- Holds a centring pin under a gripper's wedge and keeps dirt out of the gap between the jaws. 1,500 a year.
- Datum: underside, flush with the housing, on the piston axis. X is the jaw travel.
- Housing: a jaw slot 13.48 wide runs along X with its floor at Z 2.5; below it is an open neck 8.4 wide. A recess in the plate's outline, 0.06 larger all round, runs from the underside up to Z 2.5; M1.6 tapped holes in its roof at Y = ±8.3 take screws 4 long. The housing is 22.8 deep in Y.
- Pin: 2.38 × 9.53 mm with 0.2 chamfers, pressed in upright on the axis, its lower end at Z 0.
- Jaws: heads slide at Z 2.54. A tongue on each, underside at Z 1.0, begins at X = ±3.5 and moves 1.25 outward.
- Wedge: comes down to Z 2.9.
- Load: up to 168 N sideways on the pin at Z 6.3.

The pin is the hard case. It has only the plate's thickness to hold it, so I use all 2.5 mm up to the slot floor; the pin's chamfer leaves 2.3 of that to bear. The 168 N acts 4.95 above the middle of the 2.3, about 830 N·mm, and with the direct load that presses the edge of the hole with some 430 N/mm². 42CrMo4 as sold, about 30 HRC, takes this without heat treatment. The hole is 2.355, a press fit.

The bar is 6.4 wide, so it ends 0.3 short of the jaws' tongues, and 20.8 long, so its screws land in solid metal beyond the jaw slot. Their heads sink 1.7 and leave 0.8 to clamp.

Two wings close the neck out to X = ±6.5. They are 0.8 thick, 0.2 under the tongues, and still lap them by 1.75 with the jaws open. At 8.28 wide they leave 0.06 a side.

Seat, wings, outline and pin hole are milled in one set-up, and the seat is ground.

The part in build123d (millimetres):

```python
"""Bridge plate. Underside at z = 0"""

from build123d import *

STEM_W = 8
SHIELD_GAP = 0.2  # between the stem and the neck, and over the bridge plate's wings
NECK_W = STEM_W + 2 * SHIELD_GAP
LIP_H = 2.5
PLATE_W, PLATE_L, PLATE_R, PLATE_LEAD, PLATE_PLAY = 6.4, 20.8, 1.6, 0.3, 0.06
WING_SPAN, WING_W, WING_T = 13, NECK_W - 2 * PLATE_PLAY, 0.8  # the wings shut the neck between the jaws
PLATE_SCREW_Y = 8.3
PLATE_HOLE_D, PLATE_SINK_D, PLATE_SINK_H = 1.8, 3.2, 1.7
PIN_SEAT_D = 2.355  # press fit, reamed to H6
SIDES = (-1, 1)
PLATE_SCREWS = [(0, j * PLATE_SCREW_Y) for j in SIDES]
UP = (Align.CENTER, Align.CENTER, Align.MIN)


def plate_plan(play=0):
    """Outline of the bridge plate with its wings, or of its seat."""
    with BuildSketch(mode=Mode.PRIVATE) as plan:
        RectangleRounded(PLATE_W + 2 * play, PLATE_L + 2 * play, PLATE_R + play)
        Rectangle(WING_SPAN + 2 * play, WING_W + 2 * play)
        fillet(plan.vertices().sort_by_distance((0, 0, 0))[:4], PLATE_R - play)
    return plan.sketch


wings = plate_plan()
with BuildPart() as plate:
    with BuildSketch():
        RectangleRounded(PLATE_W, PLATE_L, PLATE_R)
    extrude(amount=LIP_H)
    chamfer(plate.faces().sort_by(Axis.Z)[-1].edges(), PLATE_LEAD)
    extrude(wings, WING_T)
    Cylinder(PIN_SEAT_D / 2, LIP_H, align=UP, mode=Mode.SUBTRACT)
    with Locations(*PLATE_SCREWS):
        Cylinder(PLATE_HOLE_D / 2, LIP_H, align=UP, mode=Mode.SUBTRACT)
        Cylinder(PLATE_SINK_D / 2, PLATE_SINK_H, align=UP, mode=Mode.SUBTRACT)

result = plate.part
```
